Our robot's rods end in open metal cups that snap sideways onto steel balls of 12 mm. I want a replaceable bearing surface between them, 960 a year.

The datum is the ball's centre, and the cup's axis points out of its mouth. The cup has a bore of 15.0 with a flat floor 7.5 behind the centre, and its rim ends 1.5 in front of it. An 8 mm hole in the floor lets a punch in. A spring draws the cup onto the ball with 45 N along this axis. The rod's force, up to 600 N, acts square to it and must not make the cup climb off the ball. The cup tilts up to 34 degrees on the ball and turns further about its own axis, several times a second, without regular grease. A technician changes it on site with a hand punch.

The sideways 600 N is the real problem: a cup that ended at the ball's middle could be wedged off. This one reaches 1.5 mm past it. Its mouth is then 11.7 across, so the 12 mm ball snaps in with about 0.3 mm of stretch. To leave room for that, the lip is only 14.7 outside, 0.15 a side less than the bore. Under load the cup's rim backs it.

I turn it from acetal bar, which runs on hardened steel without grease. The side load spreads over about 74 mm², or 8 MPa. The body is 15.1 across, a press fit in 15.0. The spherical seat has a radius of 6.05, and the press takes up that play. Some 1.8 mm of acetal lies behind the ball, round a 4 mm hole. The punch bears on the ring between that hole and the edge of the 8 mm one.

The part in CadQuery (millimetres):

```python
"""Liner. The ball's centre at the origin, the mouth toward +z."""

import cadquery as cq

BALL = 12
CUP_FLOOR = -7.5
LINER_D = 15
LINER_HOLE = 4
BALL_PLAY = 0.05
LINER_LIP, LINER_LIP_D, LINER_LIP_FROM = 1.5, 14.7, -0.5  # reaches past the ball's middle, so that the rod's force doesn't wedge the cup off; the socket's rim backs it
LEAD = 0.5  # lead-in chamfer

LINER_FIT, LINER_CUP = LINER_D + 0.1, BALL / 2 + BALL_PLAY

r, back = LINER_FIT / 2, CUP_FLOOR

# The (radius, z) outline of a turned piece.
liner = (
    cq.Workplane("XZ")
    .polyline([
        (LINER_HOLE / 2, back),
        (r - LEAD, back),
        (r, back + LEAD),
        (r, LINER_LIP_FROM),
        (LINER_LIP_D / 2, LINER_LIP_FROM),
        (LINER_LIP_D / 2, LINER_LIP),
        (LINER_HOLE / 2, LINER_LIP),
    ])
    .close()
    .revolve(360, (0, 0, 0), (0, 1, 0))
    .cut(cq.Workplane("XY").sphere(LINER_CUP))
)

result = liner
```
